The moving beam of a robot's horizontal slide runs on two guide blocks and carries the tool end out in front. 200 a year.

Heights count from the screw's axis, lengths from the slide body's rear face, with the slide drawn in; mm.
- Slide body below: 45 wide, top at 22.5.
- Guide blocks: 27 wide, top at 34, centred at lengths 23 and 94. M3 threads at ±10 across and ±7.5 along, 3.5 deep.
- Front plate: 11 thick, from 244 to 255, with its top edge at 34. Three M3 threads in that edge, at 0 and ±12 across.
- Accessories on top: M4 in two rows 35 apart, pitch 21 from the front end, five a row, and 60° clamping grooves along both sides.
- Over the front end hangs a motor that moves along; its underside is at 54.5.

The worst load is 50 N upward at length 347, at any stroke.

The beam overhangs its outer block, where the load makes 50 × 0.253 = 12.7 N m. I make it an inverted channel of 6061, 45 mm wide and 250 mm long, with its top at 39. The legs reach down past the blocks to 23, which leaves 0.5 mm over the body. With the screw holes taken off, the section sees about 15 MPa. A plain 5 mm plate would lack the legs' depth.

The channel is 28 mm wide, so the blocks have 0.5 mm at each side. The web over them is 5 mm thick. M3 heads sink 3 mm into it and end flush, so accessories can lie across them.

The front end is cut away up to 34 for the plate, which is screwed on from above.

The accessory threads are 8 mm deep and sit over the legs, where there is metal for them. It is milled from bar in two set-ups.

The part in CadQuery (millimetres):

```python
"""Radial carriage. Heights from the screw's axis run along x, lengths from the body's rear face along z."""

import math
import cadquery as cq

PITCH = {1.6: 0.35, 2: 0.4, 2.5: 0.45, 3: 0.5, 4: 0.7, 5: 0.8, 6: 1}  # ISO 261 coarse threads
CLEAR = {1.6: 1.8, 2: 2.4, 2.5: 2.9, 3: 3.4, 4: 4.5, 5: 5.5, 6: 6.6}  # ISO 273 clearance holes
SINK = {1.6: 3.4, 2: 4.2, 3: 6, 4: 7.5, 5: 9.5, 6: 11}  # counterbores


def corners(x, y):
    return [(x, y), (-x, y), (-x, -y), (x, -y)]


PROFILE = 45
HALF = PROFILE / 2
RADIAL_L = 230
RADIAL_STROKE = 125
CAP_T, PLATE_GAP, PLATE_T = 10, 4, 11
NOSE = CAP_T + PLATE_GAP + PLATE_T  # from the body's front face to the tool face
CARRIAGE_START, CARRIAGE_LOW, CARRIAGE_WEB, CARRIAGE_TOP = 5, 23, 34, 39
CHANNEL_W = 28
DOVETAIL_DEEP, DOVETAIL_DOWN = 1.5, 3.2
TOOL_ROW, TOOL_PITCH, TOOL_ROWS = 17.5, 21, 5  # M4 holes in the carriage's top
PLATE_SCREWS = (-12, 0, 12)
RAIL_START = 2
RAIL_EXTRA = 5
BLOCK_L = 34.7
BLOCK_FIRST = 23
BLOCK_SCREWS, BLOCK_SINK = corners(10, 7.5), 3


def tapped(body, places, size, depth):
    """A blind thread, with its core hole three pitches deeper."""
    body = body.pushPoints(places).hole(size, depth)
    return body.pushPoints(places).hole(size - PITCH[size], depth + 3 * PITCH[size])


def block_places(length, stroke):
    return [BLOCK_FIRST, RAIL_START + length + RAIL_EXTRA - stroke - math.ceil(BLOCK_L / 2)]


def block_holes(length, stroke):
    return [(y, middle + z) for middle in block_places(length, stroke) for y, z in BLOCK_SCREWS]


def plate_holes(length):
    return [(y, length + NOSE - PLATE_T / 2) for y in PLATE_SCREWS]


def dovetails(face, length):
    """The 60 degree clamping grooves beside a tool face."""
    rise = DOVETAIL_DEEP * math.tan(math.radians(60))
    low = face - DOVETAIL_DOWN
    return (
        cq.Workplane("XY")
        .polyline([(low, HALF - DOVETAIL_DEEP), (low, HALF), (low + rise, HALF)])
        .close()
        .extrude(length)
        .mirror("XZ", union=True)
    )


length = RADIAL_L
stroke = RADIAL_STROKE

end = length + NOSE
base = cq.Workplane("XY", origin=(CARRIAGE_LOW, 0, CARRIAGE_START))
channel = base.box(CARRIAGE_WEB - CARRIAGE_LOW, CHANNEL_W, end - CARRIAGE_START, centered=(False, True, False))
# rebate for the front plate
rebate = cq.Workplane("XY", origin=(0, 0, end - PLATE_T)).box(
    CARRIAGE_WEB, PROFILE, PLATE_T, centered=(False, True, False)
)
part = (
    base.box(CARRIAGE_TOP - CARRIAGE_LOW, PROFILE, end - CARRIAGE_START, centered=(False, True, False))
    .cut(channel)
    .cut(dovetails(CARRIAGE_TOP, end))
    .cut(rebate)
)

part = (
    part.copyWorkplane(cq.Workplane("YZ", origin=(CARRIAGE_TOP, 0, 0)))
    .pushPoints(block_holes(length, stroke) + plate_holes(length))
    .cboreHole(CLEAR[3], SINK[3], BLOCK_SINK, CARRIAGE_TOP - CARRIAGE_WEB)
)
part = tapped(part, [(y, end - (k + 1) * TOOL_PITCH) for k in range(TOOL_ROWS) for y in (-TOOL_ROW, TOOL_ROW)], 4, 8)

result = part
```
